The left upper arm of a poseable figure lifts sideways by 60 degrees at the shoulder and carries the elbow; 100 a year are wanted. From the shoulder hinge axis, which runs fore and aft, the shoulder block's flat side is 6.9 mm inboard. This side ends 4.1 mm above the axis, and the fins above it start 8.55 mm inboard. A lug 10 mm wide, with a 4.5 mm radius eye, comes from the flat side to the axis, its upper edge falling from the axis towards the block at 34 degrees and its lower edge, tangent to the eye, at 45 degrees. The elbow axis is 24.3 mm below, 4 mm forward, and runs sideways. The elbow link there is 10 mm wide, centred 4 mm outboard of the hinge; it reaches 5 mm ahead of its axis and 7 mm behind, and turns within a radius of 7.1 mm. It swings 109 degrees forward but must stop within 6 degrees past straight. Lug and link have M3 threads. An M3 x 16 screw with 8 mm disc springs pulls each joint with 53 N, and neither may show from the front.

The arm has to roll past a flat wall only 6.9 mm from its hinge. I put the hinge 6.5 mm inside the top and the inner side and round that corner to 6.5 mm, so it rolls about its own centre and clears the block by 0.4 mm. Rounded to 6 mm, its furthest point would be 6.7 mm from the axis and clear the block by 0.2 mm. Printed faces stray by up to 0.3 mm, so it could rub. The pod's inner top edge comes nearest at full lift. I keep the pod's top within 0.1 mm of the arm's, which leaves 0.43 mm there; 0.3 mm higher, it would leave less than 0.2 mm. The crest swings further in, but over the end of the flat side, and clears the fins by 1.4 mm.

The shell is PA12, powder printed on its side, with 1.5 mm walls. A 10.8 mm opening in the inner side lets the lug in and the powder out. The opening's upper edge rises at 26 degrees and meets the lug's 34 degree edge after a 60 degree lift.

The hinge screw goes in from the rear and the elbow screw from the outer side. Each draws its tongue against a 9 mm friction ring, and its tip ends blind in the far cheek. The elbow fork is open in front; behind the link, a web stands 0.7 mm clear and stops it 5.5 degrees past straight. A pod with eight small holes and a crest complete the outside.

The model, in CadQuery:

```python
"""Left upper arm. A round-shouldered shell with pod, crest and elbow fork, open on its inner side for the lug. The pod is plain behind.
The origin lies 4 mm outboard of the shoulder hinge axis and 9.1 mm below it; x points outboard, y to the rear and z up."""

import math
import cadquery as cq

WALL, ROOF_WALL = 1.5, 2.5  # skin, over a fork
GAP, LEAD = 0.4, 0.4  # between free faces; lead-in on holes, slots, forks and pilots
SCREW_L = 16
WASHER_T = 0.5
DISC_H = 0.55
HOLE_D, WELL_D, WELL_FLOOR, TIP_ROOM = 3.4, 8.6, 2.3, 1  # a screw's hole, and the well that sinks its head and centres springs and washer
# How far each joint's pair of disc springs is pressed together; after each, the force in N and the holding torque in N mm at a friction of 0.25
SQUEEZE = {
    "ankle": 0.35,  # 100, 155
    "knee": 0.35,  # 100, 155
    "hip": 0.3,  # 90, 165
    "waist": 0.15,  # 53, 95
    "shoulder": 0.3,  # 90, 105
    "arm": 0.15,  # 53, 65
    "elbow": 0.15,  # 53, 65
    "neck": 0.1,  # 38, 45
    "wrist": 0.1,  # 38, 45
}
TONGUE_W = 10
ARM_RING_R = 4.5
RING_W = 1.5
THIGH_D = 23
RAISE_IN, RAISE_ANGLE = 6.5, 60  # the arm lifts sideways about a pivot this far inside its round inner corner
LUG_UPPER = 34
ARM_L, ARM_W, ARM_D, ARM_TOP, ARM_END, ARM_ROOF, ARM_R = 15.2, 21, 22, 15.6, -22, -7.5, 6.5  # the inner top corner is round about the shoulder hinge
ARM_EDGE = 2  # rounded where the forearm passes
MOUTH_W, MOUTH_DEPTH = 2, 1  # the bevel down each cheek of the elbow fork
POD_W, POD_D, POD_TOP, POD_LOW = 11, 28.5, 15.7, -3.2  # low enough to clear the block at full lift
POD_HOLE_D, POD_HOLE_DEPTH, POD_HOLE_Z, POD_COLUMN, POD_ROW = 2, 3, 6.5, 5.3, 3.8
CREST_W, CREST_H = 4.8, 2.6
ELBOW_Y = -4  # the elbow axis lies forward of the arm's middle, so that the link folds further
LINK_BACK = 7
LINK_PLAY, LINK_STOP_TOP = 0.7, -13.5  # webs behind the link keep the elbow from bending backward
SIDES = {"right": -1, "left": 1}
RAISE_X, RAISE_Z = RAISE_IN - ARM_W / 2, ARM_TOP - RAISE_IN
LINK_STOP = ELBOW_Y + LINK_BACK + LINK_PLAY
SLOT_W = TONGUE_W + 2 * GAP
STACK = WASHER_T + 2 * DISC_H - max(SQUEEZE.values())


def outline(plane, points, origin=(0, 0, 0)):
    """A closed outline through the points."""
    return cq.Workplane(plane, origin=origin).polyline(points).close()


def mirrored(half):
    """The points of one half and their mirror images."""
    return half + [(-u, v) for u, v in reversed(half) if u]


def turned(points):
    """A solid about z from points (radius, height)."""
    return outline("XZ", points).revolve(360, (0, 0, 0), (0, 1, 0))


def pivot(y=0, z=0):
    """The middle of a bore that runs along x."""
    return cq.Location(cq.Plane.named("YZ", (0, y, z)))


def screw_way(seat, face, length):
    """A screw's way down z: a well from the face, which narrows to the washer's seat, then a hole that ends past the tip."""
    well, hole, end = WELL_D / 2, HOLE_D / 2, seat + STACK - length - TIP_ROOM
    return turned([(0, face + WALL), (well + LEAD, face + WALL), (well + LEAD, face), (well, face - LEAD), (well, seat + WASHER_T), (well - WASHER_T, seat),
                   (hole + LEAD, seat), (hole, seat - LEAD), (hole, end), (0, end)])


def friction_ring(r, width):
    """The raised ring on the cheek at +z that a tongue of that width rubs on."""
    face = width / 2
    return turned([(r - RING_W, face), (r, face), (r + GAP, face + GAP), (r - RING_W - GAP, face + GAP)])


def fork_bore(width, face, length=SCREW_L):
    """A screw's way through a fork round a tongue of that width: sunk in the cheek at +z, blind in the other."""
    r, inner = HOLE_D / 2, -width / 2 - GAP
    lead = turned([(0, inner), (r + LEAD, inner), (r, inner - LEAD), (0, inner - LEAD)])
    return screw_way(width / 2 + WELL_FLOOR, face, length).union(lead)


def fork_lead(z, inward, back):
    """The lead-in on both cheeks at a fork's open end, as far to the rear as y = back."""
    points = mirrored([(SLOT_W / 2 + LEAD, z), (SLOT_W / 2, z + inward * LEAD)])
    return outline("XZ", points, origin=(0, back, 0)).extrude(back + THIGH_D)


hinge_axis, floor = cq.Location(cq.Plane.named("ZX", (RAISE_X, 0, RAISE_Z))), ARM_ROOF + ROOF_WALL
stop = (-ARM_W / 2, RAISE_Z + RAISE_IN * math.tan(math.radians(RAISE_ANGLE - LUG_UPPER)))

arm = (
    cq.Workplane("XY", origin=(0, 0, ARM_END))
    .box(ARM_W, ARM_D, ARM_TOP - ARM_END, centered=(True, True, False))
    .edges("|Y and >Z").fillet(ARM_R)
    .edges("|X and <Z").fillet(ARM_EDGE)
)
pod = outline("YZ", mirrored([(POD_D / 2, POD_TOP), (POD_D / 2, POD_LOW), (ARM_D / 2, ARM_ROOF)])).extrude(POD_W / 2, both=True)
crest = outline("YZ", mirrored([(POD_D / 2 - CREST_H, POD_TOP + CREST_H), (POD_D / 2, POD_TOP)])).extrude(CREST_W / 2, both=True)
pod_holes = (
    cq.Workplane("XZ", origin=(0, -POD_D / 2, POD_HOLE_Z))
    .rarray(POD_COLUMN, POD_ROW, 2, 4)
    .circle(POD_HOLE_D / 2)
    .extrude(-POD_HOLE_DEPTH)
)
arm = arm.union(pod).union(crest).cut(pod_holes)

fork = outline(
    "YZ",
    [(-POD_D / 2, ARM_END), (LINK_STOP, ARM_END), (LINK_STOP, LINK_STOP_TOP), (POD_D / 2, LINK_STOP_TOP), (POD_D / 2, ARM_ROOF), (-POD_D / 2, ARM_ROOF)],
).extrude(SLOT_W / 2, both=True)
mouth = outline(
    "XY",
    mirrored([(SLOT_W / 2 + MOUTH_W, -ARM_D / 2), (SLOT_W / 2, MOUTH_DEPTH - ARM_D / 2)]),
    origin=(0, 0, ARM_END),
).extrude(ARM_ROOF - ARM_END)
arm = arm.cut(fork).cut(fork_lead(ARM_END, 1, LINK_STOP)).cut(mouth)

# the room inside
room = (
    cq.Workplane("XY", origin=(0, 0, floor))
    .box(ARM_W - 2 * WALL, ARM_D - 2 * WALL, ARM_TOP - WALL - floor, centered=(True, True, False))
    .edges("|Y and >Z").fillet(ARM_R - WALL)
)
for s in SIDES.values():
    boss = (
        cq.Workplane("ZX", origin=(RAISE_X, s * SLOT_W / 2, RAISE_Z))
        .circle(WELL_D / 2 + WALL)
        .extrude(s * (ARM_D - SLOT_W) / 2)
    )
    room = room.cut(boss)
arm = arm.cut(room)

# the lug's way in; its upper edge stops the raised arm
lug_way = outline("XZ", [stop, (-ARM_W / 2, floor), (RAISE_X, floor), (RAISE_X, RAISE_Z)]).extrude(SLOT_W / 2, both=True)
lug_lead = outline(
    "XY",
    [(0, -SLOT_W / 2 - LEAD), (LEAD, -SLOT_W / 2), (LEAD, SLOT_W / 2), (0, SLOT_W / 2 + LEAD)],
    origin=(-ARM_W / 2, 0, floor),
).extrude(RAISE_Z - floor)
arm = arm.cut(lug_way).cut(lug_lead)

for axis, face in ((hinge_axis, POD_D / 2), (pivot(ELBOW_Y, -ARM_L), ARM_W / 2)):
    arm = arm.union(cq.Workplane(obj=friction_ring(ARM_RING_R, TONGUE_W).val().moved(axis)))
    arm = arm.cut(cq.Workplane(obj=fork_bore(TONGUE_W, face).val().moved(axis)))

result = arm
```
